Needed: the stiff end of a robot hand's thumb, with a soft pad moulded onto its gripping side.

Measure from the end joint's axis, outward along the thumb and toward its back. The thumb's frame ends there in a lug 6 mm wide, with a 2.54 mm hole. A drive link, 2 mm thick and also with a 2.54 mm hole, pushes on a second pin, 10.5 mm toward the back and 1.9 mm inward. Both pins are 2.5 mm, must be fixed in your piece, and have 13.6 mm under their heads, which are 4.2 mm across. An M1.6 screw in each pin's other end, with a head 3.2 mm across, is its second head and needs a flat seat too.

Tip and pad end 23 mm outward. The pad presses with 9.8 N, twice that at stall, which puts 30 N on the link. Expect knocks and drops, and users who pull at the pad. The back is on show. 1,500 a year.

The working loads are small; knocks and looks decide. A zinc die casting gives a solid, rounded nail that takes chrome, and the pad's silicone is moulded straight onto it.

The inner end is a fork. Its gap is 6.2 mm at the parting and widens from there for draft, so it clears the 6 mm lug, and the link runs in the same gap. Each pin passes through both cheeks in a 2.48 mm hole, reamed in line, and is pressed in; lug and link turn on it. Flat seats, 4.8 mm across and cut after casting, bring the cheeks to 13.6 mm for the pins' heads.

Beyond the joint the metal thins to a back plate of about 2.5 mm, and the pad takes the rest. A rib 10 mm long and 2.8 mm high stands up into the silicone and keys it against sideways pulling. The rib is smooth and drafted, so a pull straight off the nail meets only the bond, and silicone hardly sticks to chrome. Keep the faces under the pad free of chrome, and blast and prime them before moulding.

The part in FreeCAD (millimetres):

```python
"""Thumb tip. The end joint's axis lies at y = 3.9, z = 67.3; z runs outward along the thumb, and y toward the gripping side, away from the back."""

import math
import FreeCAD as App
import Part
from FreeCAD import Vector

PIN = 2.5
PIN_GRIP = 0.02
TIGHT = PIN - PIN_GRIP
PIVOT_SEAT = 4.8
GAP = 0.1
END_JOINT, END_PIN = (3.9, 67.3), (-6.6, 65.4)
THUMB_TIP_ROWS = (
    (61.5, -8.6, 8.6, -10.2, 7.2, 3, 3, -5.5),
    (67, -9, 9, -10, 7.7, 3, 3, -5.5),
    (73, -9, 9, -9.2, 8, 2.8, 2.7, -5.5),
    (79, -8.6, 8.6, -8.7, 6.8, 2.6, 2.4, -5.5),
    (90.5, -7.8, 7.8, -8.8, 4.8, 2.4, 2.2, -5.5),
)
THUMB_TIP_DOME, PAD_START, THUMB_PIVOT_GRIP = 8, 72, 13.6
THUMB_LUG = 6


def spline_poles(through, start, end):
    """Poles of the cubic spline through points at parameters 0, 1, 2..., with the given end derivatives."""
    last = len(through) - 1
    parts, factors = [start], [0.0]
    for i in range(1, last):
        factor = 1 / (4 - factors[-1])
        parts.append(((through[i + 1] - through[i - 1]) * 3 - parts[-1]) * factor)
        factors.append(factor)
    slopes = [end]
    for part, factor in zip(reversed(parts), reversed(factors)):
        slopes = [part - slopes[0] * factor, *slopes]
    inner = [through[i] * 2 - through[i + 1] + (slopes[i] * 2 + slopes[i + 1]) * (1 / 3) for i in range(1, last)]
    return [through[0], through[0] + start * (1 / 3), *inner, through[-1] - end * (1 / 3), through[-1]]


def section(z, x0, x1, y0, y1, behind, before, mid, draft, points):
    """An outline square to z: two superellipse halves that meet at y = mid and lean in from there by the draft."""
    x, half, edges = (x0 + x1) / 2, (x1 - x0) / 2, []
    for high, power in ((y1 - mid, before), (y0 - mid, behind)):
        inward = min(draft * abs(high), 0.6 * half)
        fine = []
        for k in range(401):
            t = k * math.pi / 400
            rise = abs(math.sin(t)) ** (2 / power) if 0 < k < 400 else 0
            across = x + (half - inward * rise) * math.copysign(abs(math.cos(t)) ** (2 / power), math.cos(t))
            fine.append(Vector(across, mid + high * rise, z))
        run = [0.0]
        for a, b in zip(fine, fine[1:]):
            run.append(run[-1] + (b - a).Length)
        through, i = [fine[0]], 0
        for k in range(1, points):
            s = run[-1] * k / points
            while run[i + 1] <= s:
                i += 1
            through.append(fine[i] + (fine[i + 1] - fine[i]) * ((s - run[i]) / (run[i + 1] - run[i])))
        through.append(fine[-1])
        start, end = [Vector(-inward, side * high, 0).normalize() * (run[-1] / points) for side in (1, -1)]
        poles = spline_poles(through, start, end)
        if high < 0:
            poles.reverse()  # the second half runs back to the start of the first
        curve = Part.BSplineCurve()
        curve.buildFromPolesMultsKnots(poles, [4] + [1] * (points - 1) + [4], [float(k) for k in range(points + 1)], False, 3)
        edges.append(curve.toShape())
    return Part.Wire(edges)


def evenly(rows, count):
    """Rows at even steps, on curves that pass through the given ones and never overshoot them."""
    steps = [math.hypot(b[0] - a[0], max(abs(v - u) for u, v in zip(a[1:5], b[1:5]))) for a, b in zip(rows, rows[1:])]
    rates = [[(v - u) / h for u, v in zip(a, b)] for a, b, h in zip(rows, rows[1:], steps)]
    slopes = [rates[0], *([2 * p * q / (p + q) if p * q > 0 else 0 for p, q in zip(a, b)] for a, b in zip(rates, rates[1:])), rates[-1]]
    out = []
    for i in range(count):
        s, k = i * sum(steps) / (count - 1), 0
        while k < len(steps) - 1 and s > steps[k]:
            s, k = s - steps[k], k + 1
        t, h = s / steps[k], steps[k]
        out.append([(1 + 2 * t) * (1 - t) ** 2 * a + t * (1 - t) ** 2 * h * p + t * t * (3 - 2 * t) * b + t * t * (t - 1) * h * q for a, b, p, q in zip(rows[k], rows[k + 1], slopes[k], slopes[k + 1])])
    return out


def body(rows, dome, draft=1.5, points=12, count=16):
    """A smooth solid through rows, closed round over the dome's length."""
    rows = [list(r) for r in rows]
    z, x0, x1, y0, y1, behind, before, mid = rows.pop()
    for f in (1, 0.99, 0.97, 0.93, 0.87, 0.8, 0.7, 0.6, 0.5, 0.4, 0.3, 0.2, 0.12):
        rows.append([z - dome * (1 - math.sqrt(1 - f * f)), x0 * f, x1 * f, mid + (y0 - mid) * f, mid + (y1 - mid) * f, behind, before, mid])
    wires = [section(*r, math.tan(math.radians(draft)), points) for r in evenly(rows, count)]
    return Part.makeLoft(wires, True, False, False, 8)


def slab(outline, width):
    """A limb's side outline, carried across the limb."""
    return Part.Face(outline).translated(Vector(-width / 2, 0, 0)).extrude(Vector(width, 0, 0))


def shape(*corners):
    """A polygon, from (y, z) corners."""
    return Part.makePolygon([Vector(0, *c) for c in (*corners, corners[0])])


def bar(a, ra, b, rb):
    """Two discs and the band that touches both."""
    heading = math.atan2(b[1] - a[1], b[0] - a[0])
    spread = math.acos((ra - rb) / math.hypot(b[0] - a[0], b[1] - a[1]))

    def on(c, r, angle):
        return Vector(0, c[0] + r * math.cos(angle), c[1] + r * math.sin(angle))

    first = [on(a, ra, heading + t) for t in (spread, math.pi, -spread)]
    second = [on(b, rb, heading + t) for t in (-spread, 0, spread)]
    return Part.Wire([
        Part.Arc(*first).toShape(),
        Part.LineSegment(first[2], second[0]).toShape(),
        Part.Arc(*second).toShape(),
        Part.LineSegment(second[2], first[0]).toShape(),
    ])


def cross(p, d, width):
    """A pin hole across a limb."""
    return Part.makeCylinder(d / 2, width + 0.5, Vector(-width / 2, *p), Vector(1, 0, 0))


def thumb_tip_body():
    return body(THUMB_TIP_ROWS, THUMB_TIP_DOME, count=26)


NAIL = -6.2  # the metal back ends here, toward the pad
PAD_EDGE = ((12, PAD_START), (-2, PAD_START + 0.5), (NAIL, PAD_START + 5), (NAIL, 95))
THUMB_TIP_HOLES = [cross(END_JOINT, TIGHT, THUMB_PIVOT_GRIP), cross(END_PIN, TIGHT, THUMB_PIVOT_GRIP)]
THUMB_PIVOT_SEATS = [
    Part.makeCylinder(PIVOT_SEAT / 2, 10 - THUMB_PIVOT_GRIP / 2, Vector(side * 10, *p), Vector(-side, 0, 0))
    for p in (END_JOINT, END_PIN)
    for side in (1, -1)
]


def slot(y, z, reach, r):
    """An upright slot outline square to y, with its arc centres at z - reach and z + reach."""
    low, high = z - reach, z + reach
    return Part.Wire([
        Part.Arc(Vector(r, y, high), Vector(0, y, high + r), Vector(-r, y, high)).toShape(),
        Part.LineSegment(Vector(-r, y, high), Vector(-r, y, low)).toShape(),
        Part.Arc(Vector(-r, y, low), Vector(0, y, low - r), Vector(r, y, low)).toShape(),
        Part.LineSegment(Vector(r, y, low), Vector(r, y, high)).toShape(),
    ])


def pad_key():
    y, z, r, reach = NAIL - 1, PAD_START + 9, 2.4 / 2, (10 - 2.4) / 2
    tip = r - 3.8 * math.tan(math.radians(2))
    return Part.makeLoft([slot(y, z, reach, r), slot(y + 3.8, z, reach, tip)], True, True)


def thumb_tip_casting(edge=PAD_EDGE):
    """The metal up to the pad's edge, before its holes and seats are cut."""
    side = slab(bar(END_PIN, 3.3, END_JOINT, 3.2), 24).fuse(
        slab(shape(*edge, (-14, 95), (-14, END_PIN[1] + 3), (END_PIN[0] - 2.6, END_PIN[1] - 1.9), END_PIN, END_JOINT, (END_JOINT[0] + 2.6, END_JOINT[1] - 1.8), (12, PAD_START - 2)), 24)
    ).removeSplitter()
    casting = thumb_tip_body().common(side)
    outlines = []
    for y, lean_out in ((-12, 0.12), (THUMB_TIP_ROWS[0][7], 0), (12, 0.32)):
        x, z = THUMB_LUG / 2 + GAP + lean_out, 10.8 + lean_out
        outlines.append(Part.makePolygon([Vector(i * x, y, 60 + k * z) for i, k in ((-1, -1), (1, -1), (1, 1), (-1, 1), (-1, -1))]))
    casting = casting.cut(Part.makeLoft(outlines, True, True))
    return casting.fuse(pad_key()).removeSplitter()


result = thumb_tip_casting()
for hole in THUMB_TIP_HOLES + THUMB_PIVOT_SEATS:
    result = result.cut(hole)
result = result.removeSplitter()
Part.show(result)
```
